A pool robot's filter basket drops on to a fixed inlet duct. This part closes the joint between them, so that dirt can't slip past the filter.

All heights count from the duct's top edge. The passage there is 194 x 26 mm with 3 mm corners, in a wall 2.4 mm thick. The short sides of the duct spread outward going down, by 0.22 mm per mm each. The basket's lower face comes to rest 4 mm above the duct at the rear and 4.3 mm at the front. Along the four sides its edge covers at least the band from 1.6 to 3.5 mm outside the passage. The corners of its opening are sharp, so there the edge begins only 2.9 mm (front) and 3.4 mm (rear) outside the passage's rounded corners. The basket may sit 0.4 mm to any side.

The owner lifts the basket out after every cleaning. Suction is about 0.02 bar, in chlorinated water. The part stays on the duct and should be replaceable by hand. Yearly need: 40,000.

The seal must stay on the duct when the basket leaves and give way softly when it returns. I make it one TPE moulding with two zones.

The lower zone is a collar that reaches 5 mm down the duct. Its bore is 0.9 mm smaller than the duct on every side, so it has to be stretched on. The duct's short sides spread going down and the bore follows them, so the stretched collar is pushed upward, and only friction keeps it down. Like any stretched band it presses on the corners, not on the flat sides: with a tension T, each quarter turn takes 1.57 T in all. The sides' slopes, 0.22 and 0.03, turn (0.22 + 0.03) T of it into upward push, so the collar stays where the coefficient of friction exceeds 0.25 / 1.57 = 0.16. Wet TPE on plastic normally has more, but it must still be tried with sun cream on the duct. If it creeps, the duct needs a bead of 0.5 mm and the collar a groove for it. A web of 1.5 mm lies on the duct's top edge and sets the height.

The upper zone is a lip, which leans outward. Measured level, it is 1 mm thick at its root and 0.8 at its tip; square to the lip, that is about 0.9 and 0.7 mm. Its tip stands 5 mm above the duct, so the basket bends it down by 1 mm at the rear and 0.7 mm at the front. Before it bends, its tip lies 1.8 to 2.6 mm outside the passage along the sides. A misplaced basket's edge begins at 1.6 + 0.4 = 2 mm at most, so it still lands on 0.6 mm of the tip. The mould parts at the shoulder, clear of the sealing lip.

The tip's corners are rounded to only 1 mm, because those of the basket's opening are sharp. If they ran parallel to the passage's corners, the tip would end 0.8 mm short of the opening's rear corners, or 1.4 mm if the basket sits 0.4 mm off both ways, and dirt could slip past. With 1 mm the tip reaches 1.41 x (3 + 2.6) - 3 - 0.41 x 1 = 4.5 mm outside the passage's corners. The basket's edge begins there at 3.4 mm, or at 3.4 + 1.41 x 0.4 = 4 mm when it is off both ways, so it always lands on at least 0.5 mm of the tip.

The lip also swings out as it bends, so it mustn't lean too far. It turns about the middle of its root, 0.5 mm outside the passage and 3.5 mm below the tip. At the front its inner edge comes to 0.5 + √(1.3² + 3.5² - 2.8²) = 3.0 mm, where a misplaced basket covers 3.5 - 0.4 = 3.1 mm. With the tip 0.3 mm further out it would pass that edge. At the rear end of the short sides it comes to 0.5 + √(1.3² + 3.5² - 2.5²) = 3.3 mm, but there the basket covers 3.9 - 0.4 = 3.5 mm. The 0.1 mm at the front is little, and the tip has to stretch at its corners as it swings out. So the first mouldings must be tried with the basket pushed fully to the rear.

The part in build123d (millimetres):

```python
"""Basket seal. A collar that is stretched over the duct's top, with a thin lip for the basket's lower face. The duct is called channel here; its top edge lies at z = 102."""

from build123d import *

FLOOR_TOP_Z = 19
INTAKE_HALF, INTAKE_FRONT_Y, INTAKE_BACK_Y = 115, -113, -85
CHANNEL_TOP_Z = 102
BASKET_Z = 106
HOOD_HALF = 101
level = lambda z: Plane.XY.offset(z)
UP = (0, 0, 1)


def oblong(x0, x1, y0, y1):
    return [(x0, y0), (x1, y0), (x1, y1), (x0, y1)]


def outline(points, plane=Plane.XY, radius=0):
    """A polygon on a plane, facing as the plane does, with its corners rounded."""
    area = sum(a[0] * b[1] - a[1] * b[0] for a, b in zip(points, [*points[1:], points[0]]))
    face = Face(Wire.make_polygon(points if area > 0 else points[::-1]))
    return plane * (face.fillet_2d(radius, face.vertices()) if radius else face)


def inset(points, distance, closed=True):
    """The same corners, moved inward (an open line: to its left)."""
    corners = [Vector(p) for p in points]
    if closed and sum(a.cross(b).Z for a, b in zip(corners, [*corners[1:], corners[0]])) < 0:
        distance = -distance
    normals = [Vector(UP).cross(b - a).normalized() for a, b in zip(corners, [*corners[1:], corners[0]])]
    pairs = zip([normals[-1], *normals], normals) if closed else zip([normals[0], *normals[:-1]], [*normals[:-1], normals[-2]])
    return [tuple(p + (a + b) * (distance / (1 + a.dot(b))))[:2] for p, (a, b) in zip(corners, pairs)]


def channel_mouth(z):
    """Outline of the inlet channel's passage at height z."""
    rise = (z - FLOOR_TOP_Z) / (CHANNEL_TOP_Z - FLOOR_TOP_Z)
    half = INTAKE_HALF + (HOOD_HALF - 4 - INTAKE_HALF) * rise
    return oblong(-half, half, INTAKE_FRONT_Y - 1 + 2.5 * rise, INTAKE_BACK_Y + 1.5 - 2 * rise)


mouth, root, tip, width = channel_mouth(CHANNEL_TOP_Z), CHANNEL_TOP_Z + 1.5, BASKET_Z + 1, 6.7
round_mouth = lambda z, out: outline(inset(mouth, -out), level(z), 3 + out)
lip_tip = lambda out: outline(inset(mouth, -out), level(tip), 1)  # its corners reach under the edge of the basket's sharp-cornered opening
with BuildPart() as seal:
    extrude(outline(inset(mouth, -width - 0.2), level(CHANNEL_TOP_Z - 5), 4), amount=root - CHANNEL_TOP_Z + 5)
    loft([round_mouth(root, 1), lip_tip(2.6)], ruled=True)
    loft([round_mouth(CHANNEL_TOP_Z, 0), round_mouth(root, 0), lip_tip(1.8)], ruled=True, mode=Mode.SUBTRACT)
    loft([outline(inset(channel_mouth(z), -1.5), level(z), 4.5) for z in (CHANNEL_TOP_Z - 5, CHANNEL_TOP_Z)], ruled=True, mode=Mode.SUBTRACT)

result = seal.part
```
